A finger presses here with up to 10 N to release a drive tray's lever. The piece rocks 12.5 degrees on an upright 2.5 mm pin, together with a latch plate that it pushes. Sizes run from the pin's axis: the plate's front is 10 mm ahead, and the latch, 18.6 mm high at its plate, narrows to 18.3 mm where it sits on the same pin. To the left of the finger area stands the latch's coloured rib, ending 2.1 mm right of the pin; a fixed post begins 15.8 mm right. The frame's plates leave 22.7 mm of height at the pin and 22.4 mm at 8.5 mm behind it. A spring behind the latch pushes everything forward, and the frame offers a wall end 2.7 mm right of the pin, 6.1 to 8.5 mm behind it, to stop that motion. Pressed, the piece may land on the frame beside the post. Yearly need: 200,000, in black.

A visible part that takes a light finger load suits PC-ABS V0, injection moulded and gated on its lower edge, away from the face.

The pad is 11.5 mm wide, 26 mm high and 1.5 mm thick, and its back lies on the latch plate. At 12.5 degrees the middle of its face, 7.85 mm right of the pin and 11.5 mm ahead, moves 2.0 mm inward and 2.3 mm to the right: a short stroke that a finger can still feel.

Two arms pass above and below the latch to 2.7 mm bores on the pin. They are 1.8 mm thick at the pad, and the draft thins them to 1.45 mm at the pin and 1.2 mm at the tail's end. The gap between them, 18.8 mm at the pad, widens to the rear and clears the latch by at least 0.2 mm. Each arm runs on into a tail, 7.9 mm behind the pin. The spring holds the tails against the end of the frame's wall, so the released pad has a fixed position. The tails' contact faces lean by the 1 degree draft. The pad's right edge is bevelled.

CAD program (OpenSCAD, mm):

```openscad
/*
Button. The finger pad: it straddles the latch on the same pin, and carries both stops.

x runs to the right, y to the rear and z up. The pin's axis stands at x = 34.3, y = 11.5; the pad's face lies at y = 0.
*/

$fn = 96;

WIDTH = 110;
HEIGHT = 27;
DEPTH = 20;
DRAFT = 1;
MID = HEIGHT / 2;
PLATE = 2.3;
LEAN = tan(DRAFT);
BACK_Y = 17.6;
BOSS_Y = 14.6;
HUB_R = 2.7;
PIN_BORE = 2.7;
FACE_H = 26;
BEVEL_W = 1.5;
BEVEL_D = 1.1;
SEAM = 0.2;
LEVER_X1 = 34.1;
EAR_T = 1.8;
RIB_X0 = LEVER_X1 + SEAM;
RIB_X1 = 36.4;
BUTTON_X1 = 47.9;
BUTTON_T = 1.5;
LATCH_AT = [RIB_X0, 11.5];
TAIL_Y = 19.4;
HOOK_Y = 2.5;
HUB_FRONT = [LATCH_AT[0] - HUB_R, LATCH_AT[1] - 1];
EPS = 0.01;
BUTTON_FLANK = [[RIB_X1, BUTTON_T - EPS], [RIB_X1, HOOK_Y + SEAM], HUB_FRONT];

// The arc of radius r that rounds corner p between its neighbours a and b.
function corner_arc(a, p, b, r) =
    let (
        u = (a - p) / norm(a - p),
        v = (b - p) / norm(b - p),
        half = acos(u * v) / 2,
        centre = p + (u + v) / norm(u + v) * r / sin(half),
        from = p + u * r / tan(half) - centre,
        start = atan2(from[1], from[0]),
        sweep = (180 - 2 * half) * sign(cross(-u, v)),
        steps = ceil($fn * abs(sweep) / 360)
    )
    [for (i = [0 : steps])
        let (t = start + sweep * i / steps)
        centre + r * [cos(t), sin(t)]];

// An outline of [x, y] for sharp corners and [x, y, radius] for round ones.
function rounded(corners) =
    let (n = len(corners), xy = [for (c = corners) [c[0], c[1]]])
    [for (i = [0 : n - 1])
        each len(corners[i]) == 3
            ? corner_arc(xy[(i + n - 1) % n], xy[i], xy[(i + 1) % n], corners[i][2])
            : [xy[i]]];

// Extrudes a profile drawn in y and z along x.
module along_x(length) {
    rotate([90, 0, 90])
        linear_extrude(length)
            children();
}

// A length of the front, bevelled at top and bottom, and at its right end.
module fascia(x0, x1, depth, right = 0) {
    z0 = MID - FACE_H / 2;
    z1 = MID + FACE_H / 2;
    intersection() {
        translate([x0, 0, 0])
            along_x(x1 - x0)
                polygon([
                    [0, z0 + BEVEL_W], [BEVEL_D, z0], [depth, z0],
                    [depth, z1], [BEVEL_D, z1], [0, z1 - BEVEL_W]
                ]);
        linear_extrude(HEIGHT)
            polygon([[x0, 0], [x1 - right, 0], [x1, BEVEL_D], [x1, depth], [x0, depth]]);
    }
}

// A flat rib, cut from the blank, that thins toward the rear.
module ear(root, z, thickness) {
    thinning = DEPTH * LEAN;
    intersection() {
        blank();
        along_x(WIDTH)
            polygon([
                [root - EPS, z],
                [root + DEPTH, z + thinning],
                [root + DEPTH, z + thickness - thinning],
                [root - EPS, z + thickness]
            ]);
    }
}

// Each arm ends in a tail, which the spring holds against the end of the frame's wall.
tail = [for (c = [[TAIL_Y, 0.4], [BOSS_Y, 2]])
    [LATCH_AT[0] + HUB_R + (BACK_Y - c[0]) * LEAN, c[0], c[1]]];
arm = [
    each BUTTON_FLANK,
    [LATCH_AT[0] - HUB_R + 0.1, LATCH_AT[1] + 2, 3],
    [LATCH_AT[0], TAIL_Y, 1],
    each tail,
    [BUTTON_X1 - 0.7, 4, 1],
    [BUTTON_X1 - 0.5, BUTTON_T - EPS]
];

module blank() {
    linear_extrude(HEIGHT)
        polygon(rounded(arm));
}

module pin() {
    translate([LATCH_AT[0], LATCH_AT[1], -EPS])
        cylinder(d = PIN_BORE, h = HEIGHT + 2 * EPS);
}

difference() {
    union() {
        fascia(RIB_X1, BUTTON_X1, BUTTON_T, right = BEVEL_W);
        for (z = [PLATE, HEIGHT - PLATE - EAR_T])
            ear(BUTTON_T, z, EAR_T);
    }
    pin();
}
```
